A robot vacuum cleaner has two push buttons on its top. Each works a small key switch on the circuit board below. Heights are from the top of the key's stem.

- Key: round stem, 3.5 mm in diameter, standing 3.8 mm out of its body; it moves 0.3 mm at 1.6 N.
- Cover above: a 15.4 mm hole from 5.3 to 9.8 mm, with a 0.8 mm chamfer at its lower edge.
- The cover is lowered over the button after the board is in place.
- The button must not rattle out, and no build tolerance may hold the key down.
- The top should stand slightly proud, and not sink below the cover when pressed.
- It is in plain sight and touched daily.
- 100,000 a year.

The key carries the button, so the cover only has to guide and retain it. I mould it in polycarbonate, which stands up to fingers and gives a clean visible face. A socket of 3.47 mm presses onto the 3.5 mm stem over 2.7 mm, with a flared mouth to start it.

The cap is 15 mm across, 0.2 mm clear all round. It ends 10.1 mm above the key's stem, 0.3 mm proud of the cover, so a full press brings it level. A flange 18 mm across is wider than the chamfered mouth of 17 mm and keeps the button in. It stops 0.5 mm short of the cover, so a cover that sits low doesn't press the key.

The cap is hollow, with a skin of 1.6 mm and a side wall of about 1.4 mm. The stem is cored above its seat too, but not enough: its wall is still 2 mm thick where it meets the 1.6 mm skin, 1.24 times the skin, and will sink a ring into the visible face. About 0.6 times, or 1 mm, is the most that it may be. Before the mould is made, the stem must be slimmed to 5 mm across at its foot and 5.2 mm at the skin, and cored 3.4 mm wide right up to the skin, which leaves a wall of 0.9 mm there; four ribs 0.8 mm thick in that bore, reaching in to 2.3 mm across, then form the seat. The top edge has a radius of 0.5 mm.

The model, in build123d:

```python
"""Button."""

from functools import cache
from build123d import *

ADD = Mode.ADD
ASIDE = Mode.PRIVATE
WALL = 3
DECK = 73.2
CEILING = DECK - WALL
BUTTON_D = 15
BUTTON_TOP = 75
BUTTON_FLANGE = CEILING - 1.7
PCB = 1.6
BOARD_Z = 56
KEY_H, KEY_D = 7.3, 3.5


def turned(profile, at=(0, 0), mode=ADD, rounds=()):
    """Revolves a profile (r, z) about an upright axis; rounds: (number of a corner, radius)."""
    with BuildSketch(Plane.XZ) as section:
        Polygon(*profile, align=None)
        for corner, radius in rounds:
            fillet(section.vertices().sort_by_distance((*profile[corner], 0))[0], radius)
    solid = Pos(*at) * revolve(section.sketch, Axis.Z, mode=ASIDE)
    if mode != ASIDE:
        add(solid, mode=mode)
    return solid


@cache
def make_button():
    """Pressed on the stem of a key, whose top is at z = 64.9; its flange is 0.5 under the cover's lower face, so that no tolerance presses the key."""
    r, flange, seat, under, socket = BUTTON_D / 2, BUTTON_FLANGE, BOARD_Z + PCB + KEY_H, BUTTON_TOP - 1.6, KEY_D / 2 - 0.015
    with BuildPart() as button:
        stem = [(0, under), (1.05, under), (1.15, seat), (socket, seat), (socket, seat - 2.7), (socket + 0.3, seat - 3), (2.9, seat - 3), (3.03, under)]
        cap = [(r - 1.5, under), (r - 1.4, flange), (r + 1.5, flange), (r + 1.5, flange + 1.2), (r, flange + 1.2), (r - 0.06, BUTTON_TOP), (0, BUTTON_TOP)]
        turned(stem + cap, rounds=[(13, 0.5)])
    return button.part


result = make_button()
```
